In an RJ45 plug, this contact joins a jack's spring wire to the strands of one insulated wire and carries 1.5 A. Heights run from the plug's contact-side face and distances y run back: the contact edge must end at height 0.58 mm, in a channel 0.56 mm wide whose floor lies at 0.95 mm from y 0.1 to 3.95; from that floor a slit, 0.50 mm wide there, 0.45 mm at the wire and open from y 1.81 to 3.64, leads up to the wire, which is 0.56 mm across, centred at height 3.85 and runs along y. The spring wire wipes onto the front end 500 times, the contact must stay put without pressing hard on the slit's thin side walls, and 2.4 million are needed each year.

At this quantity the contact has to be a flat stamping that is pushed in and needs nothing more. It is phosphor bronze, 0.46 mm thick, plated with gold over nickel for the wiping.

The head runs from y 0.2 to 3.7 and stops on the channel's floor, which sets the edge height. Its front corner is rounded R0.3 for the spring wire. Only 0.37 mm of height is available there, so the head carries 1.5 / (0.46 x 0.37) = 8.8 A/mm² on its way back to the leg.

The leg is 1.75 mm wide and clears the slit's side walls by 0.02 mm at the floor; the slit's taper nips it slightly near the wire. A 0.12 mm barb on each edge holds it in the slit's ends.

Three tangs, 0.5 mm long, are coined to a 0.06 mm land. They reach height 4.16 mm, just past the wire's far side at 4.13, so they part the strands completely.

The model, in CadQuery:

```python
"""Long blade."""

import cadquery as cq

HEIGHT = 6.6
CRIMP_HEIGHT = 6.02
COMB_Z = 0.95
COMB_END = 3.95
BORE_D = 0.62
ROWS_Z = (2.75, 3.85)
BLADE_T, HEAD_Y, HEADS_END = 0.46, 0.2, (2.95, 3.7)  # the heads rest on the comb's floor; the long blade's reaches forward from its leg
LEGS = ((0.55, 2.6), (1.85, 3.6))  # short and long blades' legs, front to back: wide for the current, staggered so that the walls between them fill
LEGS_Y, LEGS_L = [(front + back) / 2 for front, back in LEGS], [back - front for front, back in LEGS]
BARB = 0.12
TANG_L, TANG_LAND = 0.5, 0.06  # the tangs are coined to a point, part the strands and run right through the core
TIPS_Z = [z + BORE_D / 2 for z in ROWS_Z]


def blade_outline(row):
    """Corners (y, z, radius) of a blade: the contact edge, and a leg with barbs and three tangs."""
    edge, end, tip, half = HEIGHT - CRIMP_HEIGHT, HEADS_END[row], TIPS_Z[row], LEGS_L[row] / 2
    root, pitch = tip - TANG_L, half - 0.15
    side = [(half, COMB_Z, 0), (half, root - 0.7, 0), (half + BARB, root - 0.7, 0), (half, root - 0.2, 0), (half, root, 0),
            (pitch, tip, 0), (pitch / 2, root - 0.1, 0.15)]
    leg = side + [(0, tip, 0)] + [(-y, z, r) for y, z, r in reversed(side)]
    return [(HEAD_Y, COMB_Z, 0), (HEAD_Y, edge, 0.3), (end, edge, 0.2), (end, COMB_Z, 0)] + [(LEGS_Y[row] + y, z, r) for y, z, r in leg]


row = 1

corners = blade_outline(row)
blade = cq.Workplane("YZ").polyline([c[:2] for c in corners]).close().extrude(BLADE_T / 2, both=True)
for y, z, r in corners:
    if r:
        blade = blade.edges("|X").edges(cq.selectors.NearestToPointSelector((0, y, z))).fillet(r)

# the tangs' bevels
bevels = (
    cq.Workplane("XZ")
    .polyline([(TANG_LAND / 2, TIPS_Z[row]), (BLADE_T / 2, TIPS_Z[row] - TANG_L), (BLADE_T / 2, TIPS_Z[row])])
    .close()
    .extrude(-COMB_END)
    .mirror("YZ", union=True)
)

result = blade.cut(bevels)
```
